A robot's knee shaft has a head on one side of the leg and needs an end stop on the other, which is this part.

The shaft is 20 mm thick and comes through a 20 mm hole in the shin's ear, chamfered to 21 mm at the mouth. Its end stops 0.5 mm below the ear's outer face and has an M6 thread in its centre. A button-head screw with a 10.5 mm head goes in there. Tightening it must pull the shaft's head and this part toward each other, and so close the small gaps in the row of bearings and spacers between the ears. A clamp force of 1.5 kN is enough; the screw is secured with threadlocker.

The part turns with the shin, so nothing rubs on it. Cables and trouser legs may brush past. We use two per robot, 100 a year.

A turned disc does the job, because the shaft's end lies 0.5 mm below the ear. The disc therefore rests on the ear and never on the shaft, and the screw always has something left to pull.

It is 28 mm across, which gives a bearing ring 3.5 mm wide outside the chamfered hole. At 1.5 kN the pressure there is under 6 MPa. The hole is 6.6 mm, a normal clearance for M6.

The middle is unsupported, so the disc bends like a plate. With 3 mm of thickness the stress is about 1.6 x 1,500 / 3² = 270 MPa. That suits 7075, at roughly half its yield, but it also means the screw must be set by torque: an M6 screw's full preload would dish the disc.

The outer edge has a 1 mm chamfer, so that cables and cloth slide over it.

The model, in build123d:

```python
"""Knee cap."""

from build123d import *

CLEAR = {2: 2.4, 2.5: 2.9, 3: 3.4, 4: 4.5, 5: 5.5, 6: 6.6, 8: 9}  # ISO 273 medium
KNEE_BEARING = (20, 42, 16)


def outline(corners, radius=0):
    """A closed sketch through corners, rounded if a radius is given."""
    with BuildSketch() as sketch:
        turn = sum(a[0] * b[1] - a[1] * b[0] for a, b in zip(corners, [*corners[1:], corners[0]]))
        Polygon(*(corners if turn > 0 else corners[::-1]), align=None)
        if radius:
            fillet(sketch.vertices(), radius)
    return sketch.sketch


def chamfered(corners):
    """The points of an outline in which a third figure chamfers its corner."""
    points = []
    for before, corner, after in zip([corners[-1], *corners], corners, [*corners[1:], corners[0]]):
        here = Vector(corner[:2])
        points += [here + (Vector(o[:2]) - here).normalized() * corner[2] for o in (before, after)] if corner[2:] else [here]
    return [(p.X, p.Y) for p in points]


def turned(corners, mode=Mode.ADD, at=Location()):
    """Revolves a half section of (radius, z) corners about z."""
    revolve(at * (Plane.XZ * outline(chamfered(corners))), Axis.Z.located(at), mode=mode)


with BuildPart() as cap:
    turned([(CLEAR[6] / 2, 0), (KNEE_BEARING[0] / 2 + 4, 0), (KNEE_BEARING[0] / 2 + 4, 3, 1), (CLEAR[6] / 2, 3)])

result = cap.part
```
